- Keeps a 5.6 kg battery from rattling under its hold-down strap, in a robot that drives over steps.
- The strap is flat, 30 mm wide, and lies 2 mm above the battery's top once its screws are tight.
- One pad sits near each end of the strap and moves with it when the battery is changed.
- The battery's flat top ends 131 mm from its middle.
- Dry inside the housing, apart from drips while the lid is open.
- 600 a year.

There are 2 mm between strap and battery, and the pad has to fill them with some pressure whatever the battery's exact height. I use 3 mm closed-cell foam: squeezed by a third, it still has spring left, and it doesn't soak up drips.

It is a plain rectangle of 20 by 30. The 30 matches the strap, so no edge hangs out to be caught as the strap slides. With 20 along the strap, it fits on the flat top, inside the rounded edge. The corners are rounded by 2 mm, so that they don't start to peel.

It is cut from sheet on the laser, which needs no die, and bonded to the strap.

CAD program (OpenSCAD, mm):

```openscad
// Battery pad.

$fn = 96;

GASKET_T = 3;
STRAP_W = 30;
PAD_W = 20;
CORNER_R = 2;

module centred(width, height, radius) {
    offset(r = radius)
        square([width - 2 * radius, height - 2 * radius], center = true);
}

linear_extrude(height = GASKET_T)
    centred(PAD_W, STRAP_W, CORNER_R);
```
